This is the driven link of a small, fast delta arm on a weeding robot. A motor swings it up and down, and a pair of thin rods hangs from its far end.

All distances are from the shoulder shaft's axis. The hub on the shaft ends in a tongue, 31.6 mm wide along the shaft and 16.6 mm high, which reaches from 26 to 66 mm. At 455 mm a round bar of 10 mm, 76 mm long and parallel to the shaft, must be held at its middle. The rods' ball joints screw into its ends.

The motor gives up to 15 N m at the shaft and 600° a second. Every gram here costs acceleration, and bending shows up directly as a missed weed: keep it to about 1 mm at full torque. Expect rain and herbicide drift. 72 a year.

Low weight and stiffness point to a thin closed section, and the tongue suggests which one. A 20 × 35 × 1.5 box tube is 17 × 32 mm inside, so the tongue slides in with 0.2 mm a side for adhesive. In 6063-T6 the tube weighs about 0.18 kg.

At full torque the tip carries 15 / 0.455 = 33 N. Where the tongue ends, the tube sees 12.8 N m and 13 MPa, so strength is no issue. From there the tip bends by 0.93 mm, and the glued length adds about 0.15 mm. That makes 1.08 mm, which only just passes as about 1 mm and leaves nothing in hand.

The 35 mm side lies along the shaft. This gives the cross bar a long seat, so uneven pull from the two rods does not tilt it easily. The bar passes through a 10.1 mm hole and is welded in, where bending is close to zero. The tube runs 10 mm past the bar's centre to leave metal round the hole.

The tube is sawn to 439 mm, drilled in a jig, and anodised once the bar is welded in.

The part in FreeCAD (millimetres):

```python
"""Upper arm. x runs outward from the shoulder shaft's axis, y up and z along the shaft, so DOWN points along the shaft."""

import FreeCAD as App
import Part
from FreeCAD import Vector

DOWN = Vector(0, 0, -1)
UPPER_ARM = 455
ARM_W, ARM_H, ARM_WALL, ARM_FROM, ARM_PAST = 35, 20, 1.5, 26, 10
BAR_D = 10


def box_tube(start, width, height, wall, length):
    """A tube along x with rounded outer corners, width along y and height along z."""
    outer = Part.makeBox(length, width, height, start - Vector(0, width / 2, height / 2))
    long_edges = [e for e in outer.Edges if abs(e.BoundBox.XLength - length) < 0.01]
    outer = outer.makeFillet(wall, long_edges)
    inner = Part.makeBox(length + 2, width - 2 * wall, height - 2 * wall,
                         start - Vector(1, width / 2 - wall, height / 2 - wall))
    return outer.cut(inner)


arm = box_tube(Vector(ARM_FROM, 0, 0), ARM_H, ARM_W, ARM_WALL, UPPER_ARM + ARM_PAST - ARM_FROM)
arm = arm.cut(Part.makeCylinder((BAR_D + 0.1) / 2, ARM_W + 2, Vector(UPPER_ARM, 0, ARM_W / 2 + 1), DOWN))

result = arm
Part.show(result)
```
